- Closes the top edge of a server tray's front panel and ties together the two upright posts at its ends.
- Datum: centre line, panel front face, tray underside.
- Post tops: 79 mm high, each with an M3 thread 125.5 mm from the centre line and 10.5 mm back.
- Panel top edge: also 79 mm high. Its side returns run 20 mm back, with inner faces 121 mm out.
- A bar behind the panel fills 1 to 9 mm back, up to 78.5 mm high.
- Drive cage lids begin 130 mm out, and 128 mm out from 21 mm back.
- Nothing above 82 mm.
- Load: 20 N upward in the middle must not open a gap of 1 mm.
- Needed: 2,000 a year.

The span between the screws is 251 mm, and only stiffness matters. A flat 1 mm strip 16 mm wide would bow about 24 mm under 20 N. With a lip bent down to 8 mm below the top face, its second moment rises from 1.3 to about 108 mm⁴. But an angle that is free to move sideways bends about a slanted axis, so only about 70 mm⁴ of this counts, and the bow falls to about 0.45 mm. A push at the middle of the strip's width also twists it about the lip's corner, which lifts the front edge by a further 0.25 mm. The gap is then about 0.7 mm, under the 1 mm allowed.

The strip is galvanised steel, punched and bent once. It is 258 mm long, so it covers both posts and stops 1 mm short of the cage lids. The lip stands 15 to 16 mm back, behind the bar, and is only 240 mm long, so it passes between the panel's returns with 1 mm at each end.

Two countersunk M3 holes sit over the posts' threads. The heads end flush with the top face at 80 mm.

The part in FreeCAD (millimetres):

```python
"""Top strip."""

import math

import FreeCAD as App
import Part
from FreeCAD import Vector

T = 1  # sheet, and the inside radius of its bends
HEIGHT = 80
SIDES = (-1, 1)
CAGE_X = 168
CAGE_W = 78
POST_W = 7
PANEL_X = CAGE_X - CAGE_W / 2 - POST_W
PANEL_TOP = HEIGHT - T
STRIP_L, STRIP_SCREW_Y = 16, 10.5

STRIP_SEATS = [(s * (PANEL_X + POST_W / 2), STRIP_SCREW_Y) for s in SIDES]


def countersinks(body, seats, thread=3, depth=T):
    """For flush chassis screws and rivets."""
    r = (thread + 0.4) / 2
    head_r = (thread + 1.8) / 2
    down = Vector(0, 0, -1)
    for x, y in seats:
        top = Vector(x, y, HEIGHT)
        body = body.cut(Part.makeCylinder(r, depth, top, down))
        # 90 degree head: as deep as the radius shrinks
        body = body.cut(Part.makeCone(head_r, r, head_r - r, top, down))
    return body


x = PANEL_X + POST_W
strip = Part.makeBox(2 * x, STRIP_L - 2 * T, T, Vector(-x, 0, PANEL_TOP))

# stiffening lip
lip_x = PANEL_X - 2 * T


def point(y, z):
    return Vector(-lip_x, y, z)


def bend(start, end, radius, centre):
    """Quarter bend between two points, through its middle at 45 degrees."""
    d = radius * math.sqrt(0.5)
    return Part.Arc(start, centre + Vector(0, d, d), end).toShape()


centre = point(STRIP_L - 2 * T, HEIGHT - 2 * T)
outer_start = point(STRIP_L - 2 * T, HEIGHT)
outer_end = point(STRIP_L, HEIGHT - 2 * T)
inner_start = point(STRIP_L - T, HEIGHT - 2 * T)
inner_end = point(STRIP_L - 2 * T, PANEL_TOP)

profile = Part.Wire([
    Part.makeLine(point(1, HEIGHT), outer_start),
    bend(outer_start, outer_end, 2 * T, centre),
    Part.makeLine(outer_end, point(STRIP_L, HEIGHT - 8)),
    Part.makeLine(point(STRIP_L, HEIGHT - 8), point(STRIP_L - T, HEIGHT - 8)),
    Part.makeLine(point(STRIP_L - T, HEIGHT - 8), inner_start),
    bend(inner_start, inner_end, T, centre),
    Part.makeLine(inner_end, point(1, PANEL_TOP)),
    Part.makeLine(point(1, PANEL_TOP), point(1, HEIGHT)),
])
lip = Part.Face(profile).extrude(Vector(2 * lip_x, 0, 0))

result = countersinks(strip.fuse(lip).removeSplitter(), STRIP_SEATS)
Part.show(result)
```
